- Backs the upright joint between the front and rear plastic shells of a robot's tower, and takes their screws. One stands on each side; a single part should serve both.
- Datum: tower centreline, seam plane, top of the foot plate.
- Foot plate, and crown plate 949 mm above it: each has M5 threads 140 mm out, 8 mm either side of the seam.
- Shells' inner faces at the seam: 205 mm out at the foot, 178 at the crown. They fall inward by 3 degrees on both sides of the seam.
- Shell holes, 5 mm, lie 11 mm from the seam. Heights: 63, 483 and 903 mm. On the right, the rear shell has a narrow strip beside an opening and is held at seven heights, 63 to 903 in steps of 140.
- Load: a person's push, 75 N, anywhere along the joint.
- 240 a year, indoors.

A long joint in thin plastic needs a stiff backing that follows its lean. I bend a channel 44 mm wide and 15 deep from 3 mm aluminium sheet, with a tab at each end for the plates. The channel leans about 1.6 degrees with the shells.

The folded legs do the work. They raise the second moment of area from 99 mm⁴ for a flat strip to about 3,440, with the bends' round corners counted. A 75 N push at mid-length then bends it 75 x 949³ / (48 x 70,000 x 3,440) = 5.5 mm, taking the ends as hinged.

The legs stop 21.5 mm short of each end, so the tabs can fold. Each tab has two 5.5 mm holes.

The web has two rows of M4 threads, 11 mm either side of the seam: seven in one row and three in the other. Turned half round, the same rail puts the row of seven behind the seam on the right, where the narrow strip needs it.

The part in CadQuery (millimetres):

```python
"""Seam rail."""

import math
import cadquery as cq

WALL = 3  # formed covers
SHEET = 3  # bent brackets; also their inside radius
DRAFT = 3
FOOT_Z, TOP_Z = 258, 1219
FOOT_HALF, TOP_HALF = 208, 181  # at the seam
STRIP_SCREW_Z = range(325, 1200, 140)  # they hold the narrow strip between the seam and the cameras' slot
SIDE_SCREW_Z = STRIP_SCREW_Z[::3]
SIDE_SCREW_OFF = 11
PLATE = 6
ROOF_Z = 248
ROOF_TOP = ROOF_Z + PLATE
DECK_PLATE = 8
BASE_Z, CROWN_Z = ROOF_TOP + DECK_PLATE, TOP_Z - DECK_PLATE
SEAM_RAIL_W, SEAM_RAIL_D, SEAM_SCREW_X, SEAM_SCREW_PITCH = 44, 15, 140, 16  # backs the shells' edges
CLEAR = {3: 3.4, 4: 4.5, 5: 5.5, 6: 6.6, 8: 9}


def slope(degrees):
    return math.tan(math.radians(degrees))


def tower_half(z):
    return FOOT_HALF + (TOP_HALF - FOOT_HALF) * (z - FOOT_Z) / (TOP_Z - FOOT_Z)


def on_side(half, z):
    """A place on the tower's side, on either side of the seam (half = -1 or 1), seen from the rail's foot."""
    outward = (1, half * slope(DRAFT), (FOOT_HALF - TOP_HALF) / (TOP_Z - FOOT_Z))
    origin = (tower_half(z) - SIDE_SCREW_OFF * slope(DRAFT), half * SIDE_SCREW_OFF, z - BASE_Z)
    return cq.Plane(origin=origin, normal=outward)


def make_seam_rail():
    """A channel that leans with the tower's side, on a tab at each end."""
    t, height, y = SHEET / 2, CROWN_Z - BASE_Z, (SEAM_RAIL_W - SHEET) / 2
    inset = WALL + (SEAM_RAIL_W / 2 - SHEET) * slope(DRAFT) + t
    foot, top = (cq.Vector(tower_half(BASE_Z + z) - inset, 0, z) for z in (t, height - t))
    lean, end, relief = (top - foot).normalized(), SEAM_SCREW_X - 9, 20
    length = (top - foot).Length - 2 * relief

    def strap_block(gap):
        """The block within the strap's outer faces, that far in from them."""
        corners = [
            (foot.x + (z - foot.z) * lean.x / lean.z + (t - gap) / lean.z, z)
            for z in (gap, height - gap)
        ]
        return (
            cq.Workplane("XZ")
            .polyline([(end, gap), *corners, (end, height - gap)])
            .close()
            .extrude(y - SHEET - t, both=True)
            .edges("|Y")
            .filter(lambda e: e.Center().x > SEAM_SCREW_X)
            .fillet(2 * SHEET - gap)
        )

    def channel_block(gap):
        """The upright block within the channel's outer faces, that far in from them."""
        depth = SEAM_RAIL_D - gap
        return (
            cq.Workplane("XY")
            .box(depth, SEAM_RAIL_W - 2 * gap, length, centered=(False, True, False))
            .translate((t - SEAM_RAIL_D, 0, 0))
            .edges("|Z and >X")
            .fillet(2 * SHEET - gap)
        )

    strap = strap_block(0).cut(strap_block(SHEET))
    channel = (
        channel_block(0)
        .cut(channel_block(SHEET))
        .rotate((0, 0, 0), (0, 1, 0), math.degrees(math.atan2(lean.x, lean.z)))
        .translate(foot + lean * relief)
    )
    rail = strap.union(channel)

    rail = rail.cut(
        cq.Workplane("XY")
        .pushPoints([(SEAM_SCREW_X, i * SEAM_SCREW_PITCH / 2) for i in (-1, 1)])
        .circle(CLEAR[5] / 2)
        .extrude(height)
    )
    # two rows of threads, which take both shells on either side
    for half, row in ((-1, STRIP_SCREW_Z), (1, SIDE_SCREW_Z)):
        for z in row:
            rail = rail.cut(cq.Workplane(on_side(half, z)).circle(4 / 2).extrude(-(2 * WALL + SHEET)))
    return rail


result = make_seam_rail()
```
